One leg of a gimbal's fork has an open cable channel on its outside. Design the lid, which must come off for cable repair.

Datum: the crossing of the fork's pitch axis (x, outward) and roll axis (y, rearward); z is up. The lid continues the leg's outer face, which is 10.8 mm high. It runs at x 15.9 from y 5.8 to a knee at y 8.5, on to a corner at (13.4, 19.3), then along the crossbar toward (5, 22), ending at x 6.2. A round pod, 14.4 mm across with a 12 mm bore, sits on the pitch axis and ends at x 16.5; a stick-on cap, 13.2 mm across and 0.3 thick, is let into that end after the lid is on. A hub, 14.3 mm across where the lid meets it, sits on the roll axis.

One M1.2 screw, its head 2.1 mm across and 0.45 thick, goes in along x at y 17.2, z 3, into a boss with its face at x 12.3. Cable clips reach x 14.6. The pod's wall has a cable gate 3.6 mm high, facing the leg; close it between x 15.2 and 16.1. Only fingers load the lid. 300,000 a year.

The lid is a strip 1 mm thick that follows the leg, turns the corner and ends on the crossbar. With only finger loads, PC-ABS is strong enough, and it moulds a clean visible face.

A single screw can't keep the lid from turning. So a tongue, 3.5 mm high and 0.9 thick, reaches into the pod's 3.6 mm gate: it closes the outer part of the gate and locates that end. The cable still passes inside it, below x 15.2. The pod's cap overlaps the tongue by 0.3 mm, so peel the cap off before the lid.

At the screw, a small boss reaches in to x 12.3 and meets the fork's. The head sits in a 2.2 mm pocket with its floor at x 13.3. The outer face slopes there: the middle of the head lies 0.14 mm below it, but the rear edge, although rounded by 0.15 mm, stands 0.08 mm proud. Lower the floor to x 13.1 before the mould is cut, which puts that edge 0.12 mm below the face; x 13.2 would leave 0.02 mm, less than mouldings and screw heads vary. Keep the boss round the pocket up to x 13.3, so that it still joins the skin all round.

Near the pod the skin sweeps outward to the pod's end, so there is no step there to catch on. Everything draws along the pitch axis, in a two-plate mould without slides.

The part in build123d (millimetres):

```python
"""Left cover. It lies on the fork's left leg, so the brief's outward x is negative x here."""

import functools
import math
from build123d import *

COVER_WALL = 1
SCREW_CLEAR = 1.4
HEAD_D = 2.1
POST_BOSS_D = 2.8
HUB_FACE = 22
POD_D = 14.4
POD_OUT = 16.5
IDLE_BORE = 12
CAP_T = 0.3
POD_EDGE_R = 0.3
CAP_FACE = POD_OUT - CAP_T
POD_GATE = 3.6
FORK_H = 10.8
LEG_KNEE = 8.5
LEG_OUT, FORK_CORNER, FORK_HEEL_X, COVER_START = 15.9, (13.4, 19.3), 5, 5.8
COVER_END_X, COVER_HUB_D, COVER_TONGUE_X, POD_BLEND = 6.2, 14.6, 15.2, 2
LEG_SCREW = (17.2, 3)
LEG_SCREW_FACE = 13.3
LEG_BOSS_FACE = 12.3
FAR = 50  # beyond any piece


def polar(r, angle):
    return r * math.cos(math.radians(angle)), r * math.sin(math.radians(angle))


def outline(*corners):
    """A polygon through corners (u, v) or (u, v, fillet radius)."""
    with BuildSketch() as shape:
        Polygon(*[corner[:2] for corner in corners], align=None)
        for u, v, radius in (corner for corner in corners if len(corner) == 3):
            fillet(shape.vertices().sort_by_distance((u, v, 0))[0], radius)
    return shape.sketch


def symmetric(*corners):
    """The outline whose right half runs through the corners."""
    return outline(*corners, *[(-u, *rest) for u, *rest in reversed(corners)])


def disc(d, at=(0, 0)):
    with BuildSketch() as shape:
        with Locations(at):
            Circle(d / 2)
    return shape.sketch


def sector(inner, outer, middle, half):
    """Part of a ring between two radii, half degrees to each side of the direction middle."""
    with BuildSketch() as shape:
        Circle(outer)
        Circle(inner, mode=Mode.SUBTRACT)
        add(outline((0, 0), *[polar(2 * outer, middle + k * half) for k in (-1, 0, 1)]), mode=Mode.INTERSECT)
    return shape.sketch


def across(y):
    """Sketch plane (x, z) that faces forward."""
    return Plane.XZ.offset(-y)


def beside(x):
    """Sketch plane (y, z) that faces right."""
    return Plane.YZ.offset(x)


def fork_plan(inset):
    with BuildSketch() as plan:
        add(symmetric((LEG_OUT, -POD_D), (LEG_OUT, LEG_KNEE, 10), (*FORK_CORNER, 1.4), (FORK_HEEL_X, HUB_FACE)))
        if inset:
            offset(amount=-inset, kind=Kind.INTERSECTION)
    return plan.sketch


@functools.cache
def fork_skin(inset):
    """Legs and crossbar as one block, inset from the outer faces that the covers make."""
    y, z = polar(POD_D / 2 - 0.05, 72)
    with BuildPart() as skin:
        extrude(fork_plan(inset), POD_D, both=True)
        side_view = outline((y, -z), (LEG_KNEE - 2, -FORK_H / 2, 8), (FAR, -FORK_H / 2), (FAR, FORK_H / 2), (LEG_KNEE - 2, FORK_H / 2, 8), (y, z))
        extrude(beside(0) * side_view, FAR, both=True, mode=Mode.INTERSECT)
        if not inset:
            fillet(skin.edges().filter_by(lambda edge: abs(edge.center().Z) > FORK_H / 2 - 0.1 and abs(edge.center().X) > 1), 0.5)
    return skin.part


@functools.cache
def leg_cover():
    """The outer skin of the right leg and of half the crossbar."""
    radius = POD_D / 2
    with BuildPart() as blend:  # sweeps up from the leg to the pod's end
        revolve(outline((LEG_OUT - 0.6, radius), (POD_OUT - POD_EDGE_R, radius), (LEG_OUT - 0.4, radius + POD_BLEND), (LEG_OUT - 0.6, radius + POD_BLEND)), Axis.X)
        Box(FAR, FAR, FORK_H - 1.2, align=(Align.CENTER, Align.MIN, Align.CENTER), mode=Mode.INTERSECT)
    with BuildPart() as cover:
        add([fork_skin(0), blend.part])
        add(fork_skin(COVER_WALL), mode=Mode.SUBTRACT)
        split(bisect_by=across(COVER_START + 0.05), keep=Keep.BOTTOM)
        split(bisect_by=beside(COVER_END_X))
        extrude(beside(0) * disc(POD_D + 0.1), FAR, mode=Mode.SUBTRACT)
        extrude(across(FAR) * disc(COVER_HUB_D), FAR, mode=Mode.SUBTRACT)
        extrude(beside(LEG_BOSS_FACE) * disc(POST_BOSS_D, LEG_SCREW), LEG_SCREW_FACE - LEG_BOSS_FACE)
        extrude(beside(LEG_SCREW_FACE) * disc(HEAD_D + 0.1, LEG_SCREW), FAR, mode=Mode.SUBTRACT)
        extrude(beside(0) * disc(SCREW_CLEAR, LEG_SCREW), FAR, mode=Mode.SUBTRACT)
    return cover.part


with BuildPart() as cover:
    mirror(leg_cover(), about=Plane.YZ)
    with BuildSketch(beside(-COVER_TONGUE_X)):  # tongue that closes the pod's gate under the cap and locates the cover
        add(sector(IDLE_BORE / 2 + 0.3, POD_D / 2 + 0.2, 0, 30))
        Rectangle(FAR, POD_GATE - 0.1, mode=Mode.INTERSECT)
    extrude(amount=COVER_TONGUE_X - CAP_FACE + 0.1)

result = cover.part
```
